The lift mast of a pallet stacker has a fixed outer frame in which an inner mast climbs. We need the right-hand post of that frame, 300 a year. Heights are from the floor, x from the truck's centre, y forward from the bulkhead's front face.

- Stands on a foot plate at 92 mm; a separate roller head of the same section is welded on at 1,810 mm.
- Guides a roller 69.6 mm in diameter and 28 mm wide, graded for a 70 mm track centred at y = 50, between heights 128 and 1,628 mm. A side roller runs on the track's floor.
- Roller force up to 17 kN; bending up to 6.4 kN m.
- The rear face is welded to the bulkhead, and to a crossbar at 1,745 to 1,795 mm.
- The outer face, x = 350, carries a cylinder saddle, and a guard on three M5 screws at y = 14, heights 1,270, 1,447 and 1,624 mm.
- The inner mast's flank moves at x = 302.

A post that is also a roller track is what rolled mast channel is made for, so this is a sawn length of it in S355, 1,718 mm long. Nothing has to be milled along the track.

The channel is 100 mm deep with 15 mm walls, which leaves the 70 mm track. Its 45 mm flanges reach 30 mm past the web, enough for the 28 mm roller, and stop 3 mm short of the moving mast. The section modulus is 57,850 mm³, so 6.4 kN m gives 111 MPa.

The three M5 holes for the guard are blind. They are threaded 9 mm deep and drilled to 11.4 mm in the 15 mm web, so they never open into the floor where the side roller runs. The tracks are masked when the mast is painted.

The model, in CadQuery:

```python
"""Right upright.

The model's z starts on the foot plate, 92 mm above the floor. Its x runs forward from the middle of the track
(the brief's y = 50), and its y runs inward from the outer face (the brief's x = 350).
BULK_Y, OUTER_Y and SHIELD_SCREW_Y count forward from the fork face, 140 mm ahead of the bulkhead's front face.
"""

import cadquery as cq

BULK_Y = -140
PROFILE, WALL, FLANGE = 100, 15, 45
OUTER_Y = BULK_Y + PROFILE / 2
MAST_Z = 92
CHANNEL_TOP = 1810
SHIELD_SCREWS = (1270, 1447, 1624)
SHIELD_SCREW_Y = -126
PITCH = {3: 0.5, 4: 0.7, 5: 0.8, 6: 1, 8: 1.25, 10: 1.5, 12: 1.75, 16: 2}


def tap_drill(d):
    return round(d - PITCH[d] + 0.001, 1)


def blind_thread(body, d, depth, points):
    """A tapped hole, with the tap drill's hole three pitches deeper."""
    return (
        body.copyWorkplane(cq.Workplane("XZ"))
        .pushPoints(points)
        .hole(d, depth)
        .pushPoints(points)
        .hole(tap_drill(d), depth + 3 * PITCH[d])
    )


def channel(length):
    """The mast's profile, with its back on y = 0."""
    return (
        cq.Workplane("XY")
        .polyline([
            (-PROFILE / 2, 0),
            (PROFILE / 2, 0),
            (PROFILE / 2, FLANGE),
            (PROFILE / 2 - WALL, FLANGE),
            (PROFILE / 2 - WALL, WALL),
            (WALL - PROFILE / 2, WALL),
            (WALL - PROFILE / 2, FLANGE),
            (-PROFILE / 2, FLANGE),
        ])
        .close()
        .extrude(length)
    )


upright = channel(CHANNEL_TOP - MAST_Z)
result = blind_thread(upright, 5, 9, [(SHIELD_SCREW_Y - OUTER_Y, z - MAST_Z) for z in SHIELD_SCREWS])
```
